At the tail of a tracked saw, a tray holds a 30 kg battery drawer that slides out rearward, and carries a 26 kg switch cabinet above it; x is measured from the wheel spindle, y from the middle and z from the floor. A front wall closes it at x = 718 and a lid at x = 883, the drawer's underside runs at z = 279, and the batteries reach y = ±181 with 2 mm of felt on each side. The cabinet's floor lies at z = 466, with M6 screws at x = 750 and 860, y = 201, and its left leg lies on the tray at y = -186, with M5 studs at x = 765 and 850, z = 369; gearboxes below reach z = 274, jolts triple the weights, and 200 trays are needed a year.

The drawer needs a smooth channel, open at the rear, and the cabinet needs a ledge. One strip of 3 mm DC01, laser-cut and folded, gives both: left wall, floor, right wall and an outward flange.

The inner faces are 366 mm apart, which is the batteries plus their felt. The floor's top is at z = 279, where the drawer slides, and its underside at z = 276 clears the gearboxes by 2 mm.

Only the right wall has a flange. It reaches y = 212 with its top at z = 466, and has two 6.6 mm holes for the cabinet's screws. On the left the cabinet's leg bolts flat to the wall, on two pressed-in studs.

The tray is reckoned as hanging from its front wall alone. With jolts, 56 kg is 1,650 N at about 87 mm, and the two upright walls carry that at about 4 MPa.

The part in build123d (millimetres):

```python
"""Battery tray."""

from build123d import *

BEAM_X = (68, 715)
BOX_T, BOX_X, BOX_Y, BOX_Z, BOX_FLANGE = 3, (BEAM_X[1], 883), 186, (276, 466), 212
CABINET_SCREWS = [(x, 201) for x in (750, 860)]
PANEL_STUDS = [(x, 369) for x in (765, 850)]
CLEAR = {3: 3.4, 4: 4.5, 5: 5.5, 6: 6.6, 8: 9, 10: 11, 12: 13.5, 16: 17.5}  # ISO 273, medium
NEAR = (0, -1, 0)
UP = (0, 0, 1)
REAR = (1, 0, 0)


def at(x, y, z, way=UP, turn=0):
    """A place whose z axis points that way."""
    return Location(Plane((x, y, z), x_dir=(0, way[0], 0) if way[0] else (1, 0, 0), z_dir=way)) * Rot(0, 0, turn)


def outline(points, plane=Plane.XY):
    """A polygon; a corner (x, y, r) is rounded."""
    with BuildSketch(plane) as sketch:
        Polygon(*[p[:2] for p in points], align=None)
        for x, y, r in [p for p in points if len(p) == 3]:
            fillet(sketch.vertices().sort_by_distance((x, y, 0))[0], r)
    return sketch.sketch


def bent(points, t, plane, radius=None):
    """The section of a sheet that lies to the left of a line, with one inside radius at all its bends."""
    radius = radius or t
    ways = [(Vector(b) - Vector(a)).normalized() for a, b in zip(points, points[1:])]
    left = [Vector(-w.Y, w.X) for w in ways]
    line, other = [], []
    for p, a, b in zip(points, left[:1] + left, left + left[-1:]):
        q, turn = Vector(p) + (a + b) * (t / (1 + a.dot(b))), a.cross(b).Z
        line.append((*p, radius + t * (turn > 0)) if turn else p)
        other.append((q.X, q.Y, radius + t * (turn < 0)) if turn else (q.X, q.Y))
    return outline(line + other[::-1], plane)


low, high = BOX_Z[0], BOX_Z[1] - BOX_T
with BuildPart() as tray:
    extrude(bent([(-BOX_Y, high), (-BOX_Y, low), (BOX_Y, low), (BOX_Y, high), (BOX_FLANGE, high)], BOX_T, Plane.YZ.offset(BOX_X[0] + BOX_T)),
            BOX_X[1] - BOX_X[0] - BOX_T, dir=REAR)
    with Locations(*[(x, y, BOX_Z[1]) for x, y in CABINET_SCREWS]):
        Hole(CLEAR[6] / 2, BOX_T)
    with Locations(*[at(x, -BOX_Y, z, NEAR) for x, z in PANEL_STUDS]):
        Hole(5 / 2, BOX_T)

result = tray.part
```
